Design the rear end frame of a servo motor, 6,000 a year. Measure from its rear face, z = 0, forward along the shaft axis; angles are seen from the shaft end, with the power socket at 90°.

- Stator: octagon 172 across flats at z = 64. Winding ends fill z = 40 to 64, radii 57 to 77.
- A 105 rotor enters from behind. Then a bearing holder closes the way in: 111.94 spigot, 144 flange, four M5 screws on a 132 circle at 0° and every 90°, 12 mm past its flange.
- On a 172 circle: four M8 tie bolts at 67.5° and every 90°, head seats at z = 16, 7.5 kN each; two 5 mm pins at 22.5° and 202.5°, 10 proud of the stator.
- Rear cover: four M5 on a 171 circle from 22.5°.
- Power socket: 41.3 square, seat 98.5 above the axis at z = 21, four M3 on a 31.75 square, barrel 31.75.
- One M5 earth screw inside.

Bearing load is 1.5 kN. It sees coolant splash and 100 °C.

Most of this part is an open room with fastenings round it, so a casting saves nearly all the cutting. It is A356, gravity die-cast, with a slide for the socket's base, heat-treated to T6, then machined, and painted on the outside only. It needs the T6: the tie bolts' heads press on their seats with about 110 MPa, which is roughly where A356 yields as cast.

The opening is 112 mm: it passes the 105 mm rotor with 3.5 mm a side and centres the holder's spigot with 0.06 mm of play. The rear wall is 6 mm thick and the outer wall 4.5 mm at the stator. Inner bosses reach to z = 12 and give the holder's M5 screws 12 mm of thread.

The tie bolts' heads sink into recesses that open outward at the corners, with seats spot-faced to 14.5 mm. They therefore stay below the rear face, where the cover lies.

The socket stands on a 42 mm square base. At z = 21 its barrel ends at z = 37, behind the winding ends, which leaves room for the leads. The earth boss is spot-faced and left unpainted, since paint would insulate it.

CAD program (build123d, mm):

```python
"""Rear bracket."""

import functools
import math
from build123d import *

FLATS = 172  # the eight-sided stack, across flats
REAR_LENGTH = 64
POUR_STOCK = 1.2
LEAD_IN = 0.5
EDGE_BREAK = 0.3  # on the brackets' cut edges that a hand meets
SKIN_DRAFT, CORE_DRAFT = 0.8, 1.8
TIE_R = 86
TIE_ANGLE = 67.5
PIN_ANGLE = 22.5
PIN_D = 5
PIN_DEPTH = 12
CLEAR = {3: 3.4, 4: 4.5, 5: 5.5, 8: 9}  # clearance holes, ISO 273 medium
WALL, WEB, BOSS_R = 4.5, 6, 7.5
NOTCH_R, NOTCH_DEPTH, NOTCH_FLARE = 7.5, 16, 25  # recesses for the tie bolts' heads
SPOT_D = 14.5  # the heads' machined seats
OPENING_D = 112  # lets the rotor in
BASE, BASE_TOP = 42, 98.5  # the power socket's square base
HOLDER_SCREW_R, INNER_BOSS_R, INNER_BOSS_HIGH = 66, 5, 12
EARTH_R, EARTH_ANGLE, EARTH_SEAT, EARTH_SPOT_D = 68, 50, 11.3, 12  # the earth boss is spot-faced and stays bare
CAP_SCREW_R, CAP_SCREW_ANGLE, CAP_THREAD = 85.5, 22.5, 11
POWER = dict(flange=41.3, holes=31.75, thread=34.93, barrel=31.75, panel=33, cover=42.8, corner=4)  # MS3102A22-22P
SOCKET_THREAD = 8


def polar(r, angle):
    return r * math.cos(math.radians(angle)), r * math.sin(math.radians(angle))


def circle_of(r, count, start=0):
    return [polar(r, start + 360 * k / count) for k in range(count)]


def square_of(side):
    return circle_of(side / math.sqrt(2), 4, 45)


def outline(corners, plane=Plane.XY):
    """A polygon of corners (x, y) or (x, y, radius)."""
    with BuildSketch(plane) as sketch:
        with BuildLine():
            Polyline(*[c[:2] for c in corners], close=True)
        make_face()
        for x, y, radius in (c for c in corners if len(c) == 3):
            fillet(sketch.vertices().sort_by_distance((x, y, 0))[0], radius)
    return sketch.sketch


def section(corners):
    """Half the section of a round piece, as corners (r, z)."""
    return outline(corners, Plane.XZ)


def octagon(flats, radius=0):
    corners = circle_of(flats / 2 / math.cos(math.radians(22.5)), 8, 22.5)
    return [(*c, radius) for c in corners] if radius else corners


def top_plane(height, z):
    """The face that a socket stands on."""
    return Plane((0, height, z), x_dir=(1, 0, 0), z_dir=(0, 1, 0))


def rim(part, plane):
    """The outer edge of the largest face that a piece has in a plane."""
    flats = [face for face in part.faces().filter_by(plane) if abs(plane.to_local_coords(face.center()).Z) < 0.01]
    return max(flats, key=lambda face: face.area).outer_wire()


def taper_pin(points, start, end, r_start, r_end):
    """Drafted round pins along z, one at each point."""
    with BuildPart() as pins:
        with Locations(*[(x, y, (start + end) / 2) for x, y in points]):
            Cone(*((r_start, r_end) if start < end else (r_end, r_start)), abs(end - start))
    return pins.part


TIES = circle_of(TIE_R, 4, TIE_ANGLE)
PINS = circle_of(TIE_R, 2, PIN_ANGLE)
CAP_SCREWS = circle_of(CAP_SCREW_R, 4, CAP_SCREW_ANGLE)
HOLDER_SCREWS = circle_of(HOLDER_SCREW_R, 4)
EARTH = polar(EARTH_R, EARTH_ANGLE)


def bracket_bay(bosses, z):
    """The mouth of a bracket's hollow, round the end turns"""
    with BuildSketch(Plane.XY.offset(z)) as bay:
        Polygon(*octagon(FLATS - 2 * WALL), align=None)
        with Locations(*bosses):
            Circle(BOSS_R, mode=Mode.SUBTRACT)
        fillet(bay.vertices(), 4)
    return bay.sketch


REAR_BORE = [(OPENING_D / 2 + LEAD_IN, 0), (OPENING_D / 2, LEAD_IN), (OPENING_D / 2, WEB + 1)]


def notches(z):
    side = 90 + NOTCH_FLARE
    (x, y), (dx, dy) = polar(NOTCH_R, side), polar(14, NOTCH_FLARE)
    with BuildSketch(Plane.XY.offset(z)) as sketch:
        with PolarLocations(TIE_R, 4, TIE_ANGLE):
            Circle(NOTCH_R)
            Polygon((x, -y), (x + dx, -y - dy), (x + dx, y + dy), (x, y), align=None)
    return sketch.sketch


@functools.cache
def rear_skin():
    with BuildPart() as skin:
        extrude(outline(octagon(FLATS, 2), Plane.XY.offset(REAR_LENGTH + POUR_STOCK)), amount=REAR_LENGTH + 2 * POUR_STOCK, dir=(0, 0, -1), taper=SKIN_DRAFT)
        with BuildSketch(top_plane(FLATS / 2 - 3, BASE / 2 - POUR_STOCK)):
            RectangleRounded(BASE + 1, BASE + 1 + 2 * POUR_STOCK, 2.5)
        extrude(amount=BASE_TOP + POUR_STOCK - FLATS / 2 + 3, taper=CORE_DRAFT)
        split(bisect_by=Plane.XY.offset(-POUR_STOCK), keep=Keep.TOP)
        foot = skin.edges().filter_by_position(Axis.X, -0.6 * BASE, 0.6 * BASE).filter_by_position(Axis.Y, FLATS / 2 - 1, FLATS / 2)
        fillet(foot.filter_by_position(Axis.Z, 0, BASE + 2), 1.5)
        for notch in notches(-POUR_STOCK).faces():
            extrude(notch, amount=NOTCH_DEPTH, dir=(0, 0, 1), taper=2.5, mode=Mode.SUBTRACT)
    return skin.part


@functools.cache
def rear_room():
    with BuildPart() as room:
        extrude(bracket_bay(TIES + circle_of(TIE_R, 4, PIN_ANGLE), REAR_LENGTH + POUR_STOCK), amount=WEB - REAR_LENGTH - POUR_STOCK, taper=CORE_DRAFT)
        fillet(room.faces().sort_by(Axis.Z)[0].edges(), 1.5)
        for boss in (taper_pin(TIES, 0, NOTCH_DEPTH + WEB, NOTCH_R + 4.5, NOTCH_R + 3.5),
                     taper_pin(HOLDER_SCREWS + [EARTH], 0, INNER_BOSS_HIGH, INNER_BOSS_R + 0.8, INNER_BOSS_R)):
            add(boss, mode=Mode.SUBTRACT)
    return room.part


def rear_cores():
    """What the dies core out: from behind, from the stack's side, and from above for the leads"""
    behind = [taper_pin([(0, 0)], -POUR_STOCK, WEB, OPENING_D / 2 - POUR_STOCK, OPENING_D / 2 - POUR_STOCK - 0.5)]
    ahead = [taper_pin(TIES, REAR_LENGTH + POUR_STOCK, NOTCH_DEPTH + 3, 4.2, 3)]
    with BuildPart() as way:
        r, top = POWER["panel"] / 2, BASE_TOP + POUR_STOCK
        revolve(outline([(0, top), (r + 0.3, top), (r - 0.3, FLATS / 2), (r - 2.5, FLATS / 2), (r - 3, FLATS / 2 - 10), (0, FLATS / 2 - 10)], Plane.XY.offset(BASE / 2)),
                Axis((0, 0, BASE / 2), (0, 1, 0)))
    return behind, ahead, [way.part]


@functools.cache
def rear_casting():
    with BuildPart() as casting:
        add(rear_skin())
        for hollow in (rear_room(), *sum(rear_cores(), [])):
            add(hollow, mode=Mode.SUBTRACT)
    return casting.part


with BuildPart() as bracket:
    add(rear_casting())
    split(bisect_by=Plane.XY, keep=Keep.TOP)
    split(bisect_by=Plane.XY.offset(REAR_LENGTH), keep=Keep.BOTTOM)
    split(bisect_by=top_plane(BASE_TOP, 0), keep=Keep.BOTTOM)
    chamfer([edge for face in (Plane.XY, top_plane(BASE_TOP, 0)) for edge in rim(bracket.part, face).edges()], EDGE_BREAK)
    revolve(section([(0, 0), *REAR_BORE, (0, WEB + 1)]), Axis.Z, mode=Mode.SUBTRACT)
    with Locations(*TIES):
        Hole(CLEAR[8] / 2)
        Hole(SPOT_D / 2, NOTCH_DEPTH)
    with Locations(*HOLDER_SCREWS, EARTH):
        Hole(2.5, INNER_BOSS_HIGH)  # M5, through
    with BuildSketch(Plane.XY.offset(EARTH_SEAT)):
        with Locations(EARTH):
            Circle(EARTH_SPOT_D / 2)
    extrude(amount=INNER_BOSS_HIGH, mode=Mode.SUBTRACT)
    with Locations(*CAP_SCREWS):
        Hole(2.5, CAP_THREAD)  # M5
    with Locations(*[(x, y, REAR_LENGTH) for x, y in PINS]):
        Hole(PIN_D / 2, PIN_DEPTH)
    with Locations(top_plane(BASE_TOP, BASE / 2)):
        with Locations(*square_of(POWER["holes"])):
            Hole(1.5, SOCKET_THREAD)  # M3

result = bracket.part
```
